Design the part that holds the upper ends of both rear hinge pins on a folding drone. Datum: the centreline, on the line through the pins; z = 0 at the pins' shoulders.

Requirements:
- Pins at 33 mm each side, with spigots 4.5 mm across and 1.6 mm high.
- Rotor lift pushes each spigot with 42 N: 38 N toward the centreline and 17 N forward.
- The frame's flat underside is at z = 7.
- Four pillars of the tail cover end at z = 5.7, at 11 mm each side, 16 ahead, and 17 mm each side, 4 behind. 2 mm screws pass up through them into the frame.
- The tail cover also has a wall up to z = 0, about 22.8 mm each side.
- Its stop for each open arm ends in a tongue that rises to z = 2.3, from 25.6 to 36 mm off the centreline and from 8.2 to 10.4 behind the pins. The part must back it from behind.
- Leads pass up at the centre, through an opening 20 mm wide and 10 long.
- The arms turn below z = 0, but rise above it beyond 18 mm from their pins.
- Outdoor use; 6,000 a year.

The two sideways forces of 38 N point at each other, so one piece that spans both pins lets them cancel inside it. Separate seats would put them on the screws, which now take only the forward 17 N from each pin.

It is injection moulded in PA6-GF30, stiff enough to keep the pins upright. The shape is a shell open below with 1.3 mm walls. Its roof fills the space between pillars and frame, so the four screws clamp it solid.

Each pin stands in an 8.4 mm boss with a 4.6 mm socket, 0.05 mm clear all round. The socket is 1.6 mm deep, and a slightly smaller core runs on to 3 mm to keep the boss from being a thick lump. A short rib leads the force from the boss to a long fore-and-aft rib, which stands over the tail cover's wall. The shell's rear wall stands 0.1 mm behind the two tongues, and backs them when the open arms press on their stops.

A 22 x 10 mm slot passes the leads. The outer ends of the roof slope down, and the outline stays close round the pins, so the arms can swing.

The model, in CadQuery:

```python
"""Hinge seat. Holds the upper ends of both rear hinge pins.

The brief's datum lies at (0, 66, 56) here; +x is left and -y is forward.
"""

import math
import cadquery as cq

DRAFT = 1
PIN_DRAFT = 0.6
CLEAR = 2.3
ROOF_Z = 63  # the frame's flat underside
TAIL = [(24.9, 43.7, 1.5), (25.1, 47.5), (41.5, 59.5, 7), (41.5, 70, 8), (37.5, 77.8, 3)]
SEAT_LOW = 56
SEAT_FRONT = [(46, 40), (46, 57.6), (25.8, ROOF_Z, 2)]
TAIL_SCREWS = [(11, 50), (17, 70)]
WIRE_WAY = (0, 66)
REAR_HINGE = (33, 66)
ARM_WALL = 1.3
PIN_SPIGOT = (4.5, 1.6)


def tan(degrees):
    return math.tan(math.radians(degrees))


def both(half):
    """A left half and its mirror image."""
    return [*half, *((-p[0], *p[1:]) for p in reversed(half) if p[0])]


def outline(plane, points, inset=0):
    """A counterclockwise polygon with rounded corners, drawn in by inset."""
    spots = [cq.Vector(*p[:2]) for p in points]
    corners = []
    for k, spot in enumerate(spots):
        a = (spot - spots[k - 1]).normalized()
        b = (spots[(k + 1) % len(spots)] - spot).normalized()
        spot = spot + cq.Vector(0, 0, 1).cross(a + b) * (inset / (1 + a.dot(b)))
        radius = max(points[k][2] - inset, 0.3) if len(points[k]) > 2 else 0
        reach = radius * abs(a.cross(b).z) / (1 + a.dot(b))
        corners.append((spot - a * reach, spot + b * reach))
    sketch = plane.moveTo(corners[-1][1].x, corners[-1][1].y)
    for start, end in corners:
        sketch = sketch.lineTo(start.x, start.y)
        if (end - start).Length > 1e-6:
            sketch = sketch.tangentArcPoint((end.x, end.y), relative=False)
    return sketch.close()


def level(z):
    return cq.Workplane("XY", origin=(0, 0, z))


def oblong(size, radius, spots):
    return cq.Sketch().push(spots).rect(*size).reset().vertices().fillet(radius)


def peg(at, root, tip, d, draft=PIN_DRAFT):
    """A boss, or the pin that cores a hole: d across at its tip."""
    height = abs(tip - root)
    radii = (d / 2 + height * tan(draft), d / 2)
    if root > tip:
        radii = radii[::-1]
    return cq.Workplane(obj=cq.Solid.makeCone(*radii, height, cq.Vector(*at, min(root, tip)), cq.Vector(0, 0, 1)))


def pairs(spots):
    return [(side * p[0], *p[1:]) for p in spots for side in (1, -1)]


def seat_body(inset=0):
    root = SEAT_LOW - 5 * inset
    body = outline(level(root), both(TAIL), inset - (SEAT_LOW - root) * tan(DRAFT)).extrude(66 - root, taper=DRAFT)
    front = outline(cq.Workplane("XZ"), both(SEAT_FRONT), inset).extrude(160, both=True)
    return body.intersect(front)


seat = seat_body().cut(seat_body(ARM_WALL))

# ribs and bosses, widening towards the roof
grow = tan(PIN_DRAFT)  # over the 1 mm by which the cross ribs stand back
ribs = level(SEAT_LOW).placeSketch(oblong((1.2, 34), 0.3, pairs([(22.6, 60.7)]))).extrude(10, taper=-PIN_DRAFT)
cross_ribs = (
    level(SEAT_LOW + 1)
    .placeSketch(oblong((7 + 2 * grow, 1.4 + 2 * grow), 0.3 + grow, pairs([(26, REAR_HINGE[1])])))
    .extrude(9, taper=-PIN_DRAFT)
)
inside = ribs.union(cross_ribs)
for p in pairs([REAR_HINGE]):
    inside = inside.union(peg(p, 66, SEAT_LOW, 8.4))
seat = seat.union(inside.intersect(seat_body(ARM_WALL / 2)))

# sockets of the pins
seat = seat.cut(level(50).pushPoints(pairs([REAR_HINGE])).circle((PIN_SPIGOT[0] + 0.1) / 2).extrude(SEAT_LOW + PIN_SPIGOT[1] - 50))
for p in pairs([REAR_HINGE]):
    seat = seat.cut(peg(p, 50, SEAT_LOW + 3, PIN_SPIGOT[0] - 0.2))

seat = seat.cut(level(58).pushPoints(pairs(TAIL_SCREWS)).circle(CLEAR / 2).extrude(8))
seat = seat.cut(level(58).placeSketch(oblong((22, 10), 3, [WIRE_WAY])).extrude(8))

result = seat
```
